Fitters need to reach a robot's breaker and fuses through an opening in its rear shell. This is the cover.

- Opening: 292 mm wide, 176 high, corners of 16 mm radius, in a curved shell.
- The shell's surface falls forward by about 45 mm from the middle to 150 mm either side. It also leans forward by about 11 mm between the two posts.
- Two posts with M4 threads stand behind the opening on its centre line, 17 and 162 mm above its lower edge. They end 23 and 12 mm inside the shell's outer surface.
- The cover must hide the opening's edge and shed wiping water.
- It comes off with a common tool, and carries no load but a hand leaning on it.
- 120 a year.

A large, doubly curved cover at 120 a year doesn't earn a mould, so I print it in PA12 powder, then smooth it and paint it white like the shell.

It lies on the outside of the shell and overlaps the opening by 6 mm all round. That hides the cut edge. Along the top, though, the seam faces up, and water running down the shell can creep in behind the rim. It measures about 302 x 190 mm. The wall is 2.35 mm and follows the shell's curve with 0.15 mm of room for paint; the curve hardly stiffens it against lifting at the sides.

Two bosses, 13 mm across, reach in to the posts, so the screws pull against metal and don't bend the cover. Each screw head sits in an 8 mm bore on 3 mm of material. The heads lie below the surface, where a cloth doesn't catch them.

A rib runs all round inside the opening. Without it the sides, 150 mm from the screws, would lift by about 3 mm for each newton, and bare fingers could open a way to mains parts. It is 3 mm thick, 2.5 mm clear of the opening's edge, and reaches 14 mm in from the shell's outer surface, which takes it at least 9 mm past the 3.6 mm shell. It raises the section's second moment of area from about 205 to 6300 mm4. The sides then lift by about 0.2 mm per newton, the posts' give included, and a corner by about 0.4 mm. If fingertips pull a corner with 20 N, it rises about 8 mm, and the rib still closes the opening. I make it no deeper, because the leads of the robot's stop buttons pass 3 mm behind it.

The rib also carries a seal. The shell leans forward, so water from the upper seam would run inwards off a bare rib, towards the breaker. A strip of soft closed-cell EPDM foam, 5 mm wide and 4 mm thick, is therefore bonded on the rib's outer face after painting, close against the cover, over the top and down both sides. The opening's edge squeezes it to 2.5 mm, and the water stays outside it. At the bottom the water meets the opening's lower edge, which slopes outwards, and leaves by a groove across the middle of the lower rim, 4 mm wide and 1 mm deep.

CAD program (CadQuery, mm):

```python
"""Hatch, drawn where it sits on the robot: z = 176 is the opening's lower edge, x = 0 its centre line, and +y points to the rear.
Breaker, fuses and safety relay lie behind it. Its rim lies on the rear shell, and two screws hold it on its posts"""

import math
import cadquery as cq

PARTING = 90
BELL_ROWS = [(-278, -60, 300, -60, 266), (-250, 45, 295, 45, 266), (-220, 150, 288, 150, 260), (-187, 255, 280, 255, 245), (-146, 360, 272, 360, 218),
             (-106, 445, 266, 462, 185), (-65, 522, 261, 560, 141), (-22, 590, 258, 647, 93)]
BELL_FULL = (2.15, 1.9)
COLUMN = 100
COLUMN_Y = 60
PANEL_T = 2
HATCH, HATCH_LAP, HATCH_T = (146, 176, 352), 6, 2.5  # the opening in the rear shell: half width, bottom, top; the cover's overlap, and how far its face stands off the shell
HATCH_POST, HATCH_POSTS = 150, [(0, 193), (0, 338)]
HATCH_RIB = (2.5, 3, 14)  # inside the opening: its gap to the edge, which a foam strip fills along top and sides; its thickness; how far in it reaches from the shell's outer surface
HATCH_DRAIN = (4, 1)  # the groove across the lower rim: width, depth


def polar(r, degrees):
    return r * math.cos(math.radians(degrees)), r * math.sin(math.radians(degrees))


CLEARANCE = {2: 2.4, 3: 3.4, 4: 4.5, 5: 5.5, 6: 6.6}
HEAD = {2: 3.8, 3: 5.5, 4: 7, 5: 8.5, 6: 10}


def smooth_ring(points):
    """A closed curve through 24 points, in three arcs."""
    way = lambda k: ((points[(k + 1) % 24] - points[k - 1]) * 8 - (points[(k + 2) % 24] - points[k - 2])) * (1 / 12)
    return cq.Wire.assembleEdges([
        cq.Edge.makeSpline((points + points[:1])[k:k + 9], tangents=[way(k), way((k + 8) % 24)], parameters=[float(i) for i in range(9)], scale=False)
        for k in (0, 8, 16)
    ])


def hoop_points(a, b, half, full=(2, 2), widest=0.5):
    """A section from the point a to the point b, 2 x half wide along x. full: 2 is an ellipse, 3 fuller."""
    middle, points = a + (b - a) * widest, []
    for k in range(24):
        c, s = polar(1, 15 * k)
        n = full[c < 0]
        grow = (abs(c) ** n + abs(s) ** n) ** (-1 / n)
        points.append(middle + ((a if c >= 0 else b) - middle) * abs(c * grow) + cq.Vector(half * s * grow, 0, 0))
    return points


def bell_hoop(row, wall=0.0):
    (y0, z0, y1, z1, half), lean = row, 1.1 * wall
    a, b = cq.Vector(0, y0 + lean, z0), cq.Vector(0, y1 - wall, z1)
    return smooth_ring(hoop_points(a, b, half - lean, BELL_FULL, (PARTING - a.y) / (b.y - a.y)))


def bell(wall=0.0):
    """The torso from under the counter to the neck; with a wall, the room inside."""
    return cq.Workplane(obj=cq.Solid.makeLoft([bell_hoop(row, wall) for row in BELL_ROWS]))


def hatch_way(grow=0.0):
    """The hatch's opening, drawn to the rear with draft."""
    (half, low, high), draft = HATCH, math.tan(math.radians(2))

    def section(y):
        wide = grow + draft * (y - 260)
        outline = cq.Sketch().rect(2 * (half + wide), high - low + 2 * wide).vertices().fillet(16 + wide).reset()
        return outline.moved(cq.Location((0, 0, -y)))

    return cq.Workplane("XZ", origin=(0, 0, (low + high) / 2)).placeSketch(section(180), section(320)).loft(ruled=True)


HATCH_SEAT = COLUMN_Y + COLUMN / 2 + PANEL_T + HATCH_POST


def post_rods(d, start):
    """Rods on the axes of both posts, from start to 60 behind the seat."""
    return cq.Workplane("XZ", origin=(0, HATCH_SEAT + start, 0)).pushPoints(HATCH_POSTS).circle(d / 2).extrude(start - 60)


(gap, thick, deep), (drain_w, drain_t) = HATCH_RIB, HATCH_DRAIN
rib = hatch_way(-gap).cut(hatch_way(-gap - thick)).cut(bell().translate((0, -deep, 0)))  # it stiffens the sides, and carries the foam strip
lower_rim = cq.Workplane().box(drain_w, 80, 12, centered=False).translate((-drain_w / 2, 240, HATCH[1] - 12))  # where the groove crosses it

hatch = (
    hatch_way(HATCH_LAP)
    .intersect(bell(-HATCH_T))
    .cut(bell(-0.15).cut(post_rods(13, 0)).cut(rib))
    .cut(lower_rim.intersect(bell(-0.15 - drain_t)))
    .cut(post_rods(CLEARANCE[4], -1))
    .cut(post_rods(HEAD[4] + 1, 3))
)

result = hatch
```
